- An upright in the small mast that holds a conduit clear above a robot's wrist.
- It stands between two level aluminium plates, each 15 mm thick, whose facing sides must lie 155 mm apart.
- Datum: the riser's own axis. Both plates have two screw holes at (7, 7) and (−7, −7) mm, for M6 below and M5 above.
- Each plate ends in a 22 mm radius round this axis.
- Load: about 50 N from conduit and arm in hard moves, acting up to 230 mm to the side and 30 mm above the riser's top, so it twists the riser as well.
- 400 a year.

The load is slight; what matters is a length that repeats and ends that sit square. A piece of 30 mm square 6061 bar does it: sawn to 155 mm and tapped in both ends in a jig. Its corners lie 21.2 mm from the axis, just inside the plates' rounded ends.

Sideways, 50 N × 185 mm makes 9.3 N m at the foot, about 2 MPa in this section, so the width is there for the screws and a broad foot. The twist is 50 × 0.23 = 11.5 N m. The two screws sit on a diagonal, 19.8 mm apart, so each has to resist 0.6 kN, which friction under a tightened screw can take. The M6 threads are 17 mm deep and the M5 14 mm, and solid bar lies between them.

CAD program (FreeCAD, mm):

```python
"""Mast riser, drawn upright where it stands on the robot's wrist: its axis is at x = 597, y = 42, and its foot at z = 290.

The outrigger is the plate below it, and the ring the plate above.
"""

import math
import FreeCAD as App
import Part
from FreeCAD import Vector

PITCH = {3: 0.5, 4: 0.7, 5: 0.8, 6: 1, 8: 1.25, 10: 1.5, 12: 1.75, 16: 2, 20: 2.5, 24: 3}
TAP_DRILL = {3: 2.5, 4: 3.3, 5: 4.2, 6: 5, 8: 6.8, 10: 8.5, 12: 10.2, 16: 14, 20: 17.5, 24: 21}
POST = 30
POST_Z = (140, 275)
RISER, RISER_TOP = (597, 42), 445  # x and y of the riser's axis, and the height of its top
MAST_RING_T = 15
Z = Vector(0, 0, 1)


def cut_room(at, out, d, depth):
    """The room of a blind tapped hole: its mouth lies at a point and opens outward."""
    inward = out * -1
    core = TAP_DRILL[d] / 2
    drilled = depth + 3 * PITCH[d]
    thread = Part.makeCylinder(d / 2, depth + 0.5, at + out * 0.5, inward)
    drill = Part.makeCylinder(core, drilled, at, inward)
    tip = Part.makeCone(core, 0, core * math.tan(math.radians(31)), at + inward * drilled, inward)
    return thread.fuse(drill.fuse(tip))


SIDES = (1, -1)
RISER_SCREWS = [(RISER[0] + s * 7, RISER[1] + s * 7) for s in SIDES]
RISER_FOOT = POST_Z[1] + MAST_RING_T
RISER_CUTS = {
    "outrigger screws": [cut_room(Vector(x, y, RISER_FOOT), Z * -1, 6, 17) for x, y in RISER_SCREWS],
    "ring screws": [cut_room(Vector(x, y, RISER_TOP), Z, 5, 14) for x, y in RISER_SCREWS],
}

low = Vector(RISER[0] - POST / 2, RISER[1] - POST / 2, RISER_FOOT)
result = Part.makeBox(POST, POST, RISER_TOP - RISER_FOOT, low)
for group in RISER_CUTS.values():
    for room in group:
        result = result.cut(room)

Part.show(result)
```
